- Supports the upper ends of two blade pivots on a drone's propeller hub, so that they don't bend outward.
- Rests on the hub's flat boss, 14 mm along x and 21.6 mm along y. Datum: rotor axis.
- Two M3 screws at y = ±7.5 pass through it into the hub and motor.
- Pivots at x = ±20: shoulders of 4.95 mm under 9 mm heads. The shoulder length leaves 2 mm for this part.
- A spring ring, 8 mm outside and 6.4 mm inside, presses up around each pivot with 30 N.
- At full speed each pivot pulls outward here with about 370 N.
- It spins at up to 5,200 rpm in rain, so it must be light and symmetrical.
- Need: 240 a year.

This is a flat tie between two opposed pulls. It is laser cut from 2 mm 7075-T6 sheet, tumbled and anodised. The pivot holes are finished in a drill jig, because their 5 mm fit on the 4.95 mm shoulders matters more than a laser edge gives.

The arms are 14 mm wide with round ends, which leaves 4.5 mm of metal outside each pivot hole and a full seat for the spring. The middle widens to a 22 mm circle to cover the boss and take the two 3.2 mm screw holes, and 5 mm fillets ease the step.

Three 5.5 mm holes lie on the long axis, at the centre and at x = ±11. The outer two set the weakest section: 370 / ((14 - 5.5) x 2) = 22 MPa. Bearing in a pivot hole is 370 / (5 x 2) = 37 MPa. Both are far below the alloy's yield of about 500 MPa.

CAD program (build123d, mm):

```python
"""Hub bar."""

from build123d import *

M3_CLEAR = 3.2
BELL_HUB_D = 22
HUB_W = 14
PIVOT = 20
HUB_SCREW = 7.5
TOP_BAR_T = 2
PIVOT_D = 5
CUT = Mode.SUBTRACT


def two(x, y):
    return [(x, y), (-x, y)]


def holes(places, d):
    with Locations(*places):
        Circle(d / 2, mode=CUT)


def hub_sketch():
    with BuildSketch() as sketch:
        SlotCenterToCenter(2 * PIVOT, HUB_W)
        Circle(BELL_HUB_D / 2)
        fillet([v for v in sketch.vertices() if 1 < abs(v.X) < BELL_HUB_D / 2 - 1], 5)
    return sketch.sketch


with BuildPart() as p:
    with BuildSketch():
        add(hub_sketch())
        holes([(0, HUB_SCREW), (0, -HUB_SCREW)], M3_CLEAR)
        holes(two(PIVOT, 0), PIVOT_D)
        holes([(0, 0), *two(11, 0)], 5.5)
    extrude(amount=TOP_BAR_T)

result = p.part
```
